This body nods in the wrist fork of a robot that lifts 175 kg, and carries the motor and reducer that spin the tool. Datum: the crossing of the nodding axis Y and the spin axis X.

- Fork cheeks: Y ±98.
- Drive side: a reducer carrier, 130 mm across, face at Y 75, twelve M10 on 100 mm.
- Other side: a hollow trunnion, 64 mm spigot, shoulder at Y −92, six M5 on 75 mm. The motor's leads leave through it.
- Front: spin reducer, 150 mm pilot reaching 30 mm in, face at X 140, twelve M8 on 172 mm.
- Spin motor: flange against X 80 from behind, 80 mm pilot, four M8 on 128 mm.
- At ±132° a fixed lug meets it, 102 mm from X, between X 121 and 156.

Peak torques: 3,000 Nm about Y, 1,900 Nm about X. Both reducers hold oil. Sand and spray outside. 1,500 a year.

Five interfaces on two crossing axes, with a hollow between them, call for a casting. Ductile iron takes the stop's blow without cracking. The mould parts through both axes, and 3 mm of stock stays on the machined faces.

The front is a round shell, 188 mm across, with about 19 mm of iron round the reducer's pilot for its M8 threads. A 20 mm wall separates the reducer from the motor and carries the motor's blind threads, so oil stays in front of it.

On the drive side, twelve M10 at about 48 kN each hold 12 × 48 × 0.12 × 0.05 = 3.5 kNm by friction, more than the peak. A 3 mm deep seat centres the carrier. The core's support leaves a hole there, which is bored to 25 mm for a sealing cap. The twelve M10 holes break through into the motor's room, by 1 mm: the screws reach 13 mm into the iron, and a blind hole would add 3 mm for the tap's lead and 2.5 mm for the drill's point, 18.5 mm in a wall of 18. They lie inside the carrier's 120 mm O-ring, so oil would creep out along bare threads. The screws are therefore bought with a dry coat of thread sealant, which stays on as they pass through the carrier. Their torque is set for the coated thread, the oil goes in once the sealant has set, and a screw that has been out is replaced by a new one.

Two bosses, 44 mm wide, reach 102 mm from the spin axis and meet the lugs with 3,000 / 0.13 = 23 kN. A 58 mm opening towards the trunnion lets the leads out.

The model, in build123d:

```python
"""Tilt housing. The brief's Y is the depth on SIDE, which runs along the program's -y: the drive side lies at y = -75."""

import math
from collections import namedtuple
from functools import cache
from build123d import *

STOCK = 3  # on the machined faces of castings
EDGE = 0.5  # lead-in chamfer
CLEAR = {3: 3.4, 4: 4.5, 5: 5.5, 6: 6.6, 8: 9, 10: 11, 12: 13.5, 16: 17.5, 20: 22, 24: 30}
COUNTERSINK = {CLEAR[5]: 11.2}  # on a clearance hole, for the head of ISO 10642
PLAN = Plane.XY  # sketch x, y; depth z
SIDE = Plane.XZ  # sketch x, z; depth to the right, -y
END = Plane.YZ  # sketch y, z; depth forward, x
CUT = Mode.SUBTRACT


def polar(radius, angle, at=(0, 0)):
    return at[0] + radius * math.cos(math.radians(angle)), at[1] + radius * math.sin(math.radians(angle))


def ring(circle, count, start=0.0, at=(0, 0)):
    return [polar(circle / 2, start + 360 * k / count, at) for k in range(count)]


def slab(x0, x1, y0, y1, r):
    """The corner circles of a rounded rectangle."""
    return [(x1 - r, y0 + r, r), (x1 - r, y1 - r, r), (x0 + r, y1 - r, r), (x0 + r, y0 + r, r)]


def wrap(circles, inset=0.0):
    """The face inside a band laid anticlockwise round circles (x, y, r)."""
    circles = [(x, y, r - inset) for x, y, r in circles]
    if len(circles) == 1:
        return Face(Wire.make_circle(circles[0][2], Plane(circles[0][:2])))
    pairs = list(zip(circles, circles[1:] + circles[:1]))
    normals = [math.degrees(math.atan2(b[1] - a[1], b[0] - a[0]) - math.acos((a[2] - b[2]) / math.dist(a[:2], b[:2]))) for a, b in pairs]
    edges = []
    for k, (a, b) in enumerate(pairs):
        sweep = (normals[k] - normals[k - 1]) % 360
        edges.append(Edge.make_three_point_arc(*(polar(a[2], normals[k] - sweep * f, a) for f in (1, 0.5, 0))))
        edges.append(Edge.make_line(polar(a[2], normals[k], a), polar(b[2], normals[k], b)))
    return Face(Wire(edges))


def outline(points):
    """The face inside corners (x, y) or (x, y, radius)."""
    corners = [Vector(p[0], p[1]) for p in points]
    arcs = []
    for k, corner in enumerate(corners):
        if len(points[k]) == 2:
            arcs.append([corner])
            continue
        back, on = ((corners[j % len(corners)] - corner).normalized() for j in (k - 1, k + 1))
        half, r = math.radians(back.get_angle(on)) / 2, points[k][2]
        leg = r / math.tan(half)
        arcs.append([corner + back * leg, corner + (back + on).normalized() * (r / math.sin(half) - r), corner + on * leg])
    edges = []
    for arc, following in zip(arcs, arcs[1:] + arcs[:1]):
        if len(arc) == 3:
            edges.append(Edge.make_three_point_arc(*arc))
        edges.append(Edge.make_line(arc[-1], following[0]))
    return Face(Wire(edges))


def shifted(plane, x=0.0, y=0.0, z=0.0, turn=0.0):
    return Plane(plane.location * Location((x, y, z), turn))


def prism(plane, face, z0, z1, mode=Mode.ADD):
    extrude(plane.offset(z0) * face, amount=z1 - z0, dir=plane.z_dir, mode=mode)


def turned(plane, points, mode=Mode.ADD, arc=360):
    """Revolves corners (r, z) about the plane's normal."""
    upright = Plane(plane.origin, x_dir=plane.x_dir, z_dir=-plane.y_dir)
    revolve(upright * outline(points), Axis(plane.origin, plane.z_dir), arc, mode=mode)


def lofted(plane, sections, mode=Mode.ADD, ruled=False):
    """Lofts sections (depth, face)."""
    add(Solid.make_loft([plane.offset(z) * face.outer_wire() for z, face in sections], ruled), mode=mode)


def pad(plane, circles, *levels, mode=Mode.ADD):
    """A drafted pad: its outline at levels (depth, inset)."""
    if len(circles) == 1:
        x, y, r = circles[0]
        turned(shifted(plane, x, y), [(0, levels[0][0]), *((r - inset, z) for z, inset in levels), (0, levels[-1][0])], mode)
    else:
        lofted(plane, [(z, wrap(circles, inset)) for z, inset in levels], mode, ruled=True)


Hole = namedtuple("Hole", "name plane points z0 z1 d kind", defaults=("drill",))  # drill, blind (with the drill's point), countersunk, tap, ream or sink (flat floor)
Seat = namedtuple("Seat", "name plane z0 z1 d open at mouth", defaults=(0, (0, 0), None))  # open: free as cast; mouth: depth of its chamfer
Flat = namedtuple("Flat", "name plane z0 z1 x0 x1 y0 y1")
Groove = namedtuple("Groove", "name plane z0 z1 d width at")
Nick = namedtuple("Nick", "name z0 z1 floor mouth")  # a turned groove in the diameter mouth
FLAT_CORNER, DATUM_D, DATUM_DEPTH = 10, 6, 8


def datum(axis, plane, at, z, inward):
    """Each joint has a reamed seat in both of its links. The calibration tool spans the two, which finds the axis's zero."""
    return Hole(f"axis {axis} calibration seat", plane, [at], z, z + inward * DATUM_DEPTH, DATUM_D, "ream")


def cutters(f):
    """What a feature takes away."""
    if isinstance(f, Hole):
        way = f.plane.z_dir * (f.z1 - f.z0)
        drill = Solid.make_cylinder(f.d / 2, way.length)
        if f.kind in ("blind", "ream"):
            drill = drill.fuse(Solid.make_cone(f.d / 2, 0, 0.3 * f.d, PLAN.offset(way.length)))
        if f.kind == "countersunk":
            drill = drill.fuse(Solid.make_cone(COUNTERSINK[f.d] / 2, 0, COUNTERSINK[f.d] / 2))
        return [Plane(f.plane.from_local_coords((*p, f.z0)), z_dir=way).location * drill for p in f.points]
    with BuildPart() as cutter:
        if isinstance(f, Seat):
            r, inward = f.d / 2, math.copysign(EDGE, f.z1 - f.z0)
            mouth = [] if f.mouth is None else [(r, f.mouth - inward), (r + 2 * EDGE, f.mouth - inward), (r, f.mouth + inward)]
            turned(shifted(f.plane, *f.at), [(0, f.z0), (r, f.z0), *mouth, (r, f.z1), (0, f.z1)])
        elif isinstance(f, Flat):
            prism(f.plane, wrap(slab(f.x0, f.x1, f.y0, f.y1, FLAT_CORNER)), f.z0, f.z1)
        elif isinstance(f, Groove):
            inner, outer = (f.d - f.width) / 2, (f.d + f.width) / 2
            turned(shifted(f.plane, *f.at), [(inner, f.z0), (outer, f.z0), (outer, f.z1), (inner, f.z1)])
        elif isinstance(f, Nick):
            floor, air = f.floor / 2, f.mouth / 2 + math.copysign(0.1, f.mouth - f.floor)
            turned(PLAN, [(floor, f.z0), (air, f.z0), (air, f.z1), (floor, f.z1)])
        else:
            prism(f.plane, wrap([(*f.start, f.width / 2), (*f.end, f.width / 2)]), f.z0, f.z1)
    return cutter.solids()


def machine(features):
    add([solid for f in features for solid in cutters(f)], mode=CUT)


def cast(body, *cores):
    add(body)
    for core in cores:
        add(core, mode=CUT)


Motor = namedtuple("Motor", "name side circle bolt pilot o_ring flange body end bore stator rotor shield brake bearing shaft reach key end_screw tie tie_circle window plug torque amps")
SMALL = Motor("Small", side=108, circle=128, bolt=8, pilot=80, o_ring=93, flange=16, body=151, end=196, bore=90, stator=(25, 113), rotor=58, shield=116, brake=26,
              bearing="6004", shaft=19, reach=50, key=(6, 6, 18), end_screw=6, tie=4, tie_circle=104, window=26, plug=17, torque=7.5, amps=5.2)


def motor_bolts(m, at=(0, 0)):
    return ring(m.circle, 4, 45, at)


MOTOR_6_FACE = 80
Reducer = namedtuple("Reducer", "name pilot back flange thick nose front carrier out bore case_screw case_holes out_screw out_holes ratio kg o_ring oil_way")
REDUCER_5 = Reducer("Reducer 5", 160, 10, 200, 16, 160, 44, 130, 53, 44, 8, ring(180, 12, 15), 10, ring(100, 12, 15), 121, 10, 120, ())
REDUCER_6 = Reducer("Reducer 6", 150, 30, 192, 18, 150, 27, 120, 33, 40, 8, ring(172, 12, 15), 10, ring(76, 10, 18), 121, 9.3, None, ())
CASE_6_FACE, CARRIER_5_FACE, TRUNNION_FACE, TILT_RIM = 140, 78, -92, 94
STOP_5_FACE = 102
BACK_FACE = (143, 4)  # diameter and depth of the wrist motors' seats, which are cut through their pilots
TILT_PRINT = 20
TILT_CAP = 25
TILT_PORT = (106, 0)
WRIST_TRUNNION_SCREWS = ring(75, 6)  # they pass inside the bearing and clamp the trunnion's shoulder to the tilt housing; its spigot takes the shear


@cache
def tilt_body():
    with BuildPart() as body:
        turned(END, [(0, 22), (80, 22, 3), (93, 54, 30), (TILT_RIM, CASE_6_FACE + STOCK), (0, CASE_6_FACE + STOCK)])
        for side in (-1, 1):
            pad(PLAN, slab(116, CASE_6_FACE + 2, -22, 22, 4), (side * 86, 0), (side * STOP_5_FACE, 1))
            pad(PLAN, slab(-60, 58, -47, 47, 44), (side * 50, 0), (side * 100, -2), mode=CUT)  # scoop over the motor
        pad(SIDE, [(0, 0, 74), (55, 0, 50)], (50, 0), (CARRIER_5_FACE + STOCK, 2))
        pad(SIDE, [(0, 0, 50), (55, 0, 34)], (-60, 0), (TRUNNION_FACE - STOCK, 2))
    return body.part


@cache
def tilt_core():
    with BuildPart() as core:
        prism(END, wrap([(41, -41, 16), (62, -13, 10), (62, 13, 10), (41, 41, 16), (-41, 41, 16), (-41, -41, 16)]), -120, MOTOR_6_FACE - STOCK)
        turned(SIDE, [(0, -130), (29, -130), (29, 0), (TILT_PRINT / 2, 0), (TILT_PRINT / 2, 69), (24, 69), (28, 120), (0, 120)])
        turned(END, [(0, 60), (37, 60), (37, 100), (72, 100, 4), (72, 200), (0, 200)])
    return core.part


TILT_CUTS = [
    Seat("reducer 6 face", END, CASE_6_FACE + STOCK, CASE_6_FACE, 212, 140),
    Seat("reducer 6 pilot", END, CASE_6_FACE + 1, CASE_6_FACE - REDUCER_6.back - 2, REDUCER_6.pilot, 140, mouth=CASE_6_FACE),
    Hole("reducer 6 threads", END, REDUCER_6.case_holes, CASE_6_FACE, CASE_6_FACE - 16, 8, "tap"),
    Seat("motor 6 face", END, MOTOR_6_FACE - BACK_FACE[1], MOTOR_6_FACE, BACK_FACE[0], SMALL.pilot),
    Seat("motor 6 pilot", END, MOTOR_6_FACE + 21, MOTOR_6_FACE - STOCK - 1, SMALL.pilot, 70),
    Hole("motor 6 threads", END, motor_bolts(SMALL), MOTOR_6_FACE, MOTOR_6_FACE + 12, SMALL.bolt, "tap"),
    Seat("carrier 5 face", SIDE, 96, CARRIER_5_FACE, 168),
    Seat("carrier 5 seat", SIDE, CARRIER_5_FACE + 1, CARRIER_5_FACE - 3, REDUCER_5.carrier, mouth=CARRIER_5_FACE),
    Hole("carrier 5 threads", SIDE, REDUCER_5.out_holes, CARRIER_5_FACE - 3, 56, 10, "tap"),  # open to the motor's room: the screws are coated with thread sealant
    Hole("sealing cap seat", SIDE, [(0, 0)], 69, 56, TILT_CAP),
    Hole("oil port 6", PLAN, [TILT_PORT], 95, 70, 10, "tap"),
    datum("5 and 6", SIDE, (130, 0), TILT_RIM + 0.2, -1),
    Seat("trunnion face", SIDE, TRUNNION_FACE - STOCK, TRUNNION_FACE, 104),
    Seat("trunnion bore", SIDE, TRUNNION_FACE - 1, -70, 64, mouth=TRUNNION_FACE),
    Hole("trunnion threads", SIDE, WRIST_TRUNNION_SCREWS, TRUNNION_FACE, TRUNNION_FACE + 13, 5, "tap")]


@cache
def make_tilt_housing():
    with BuildPart() as housing:
        cast(tilt_body(), tilt_core())
        machine(TILT_CUTS)
    return housing.part


result = make_tilt_housing()
```
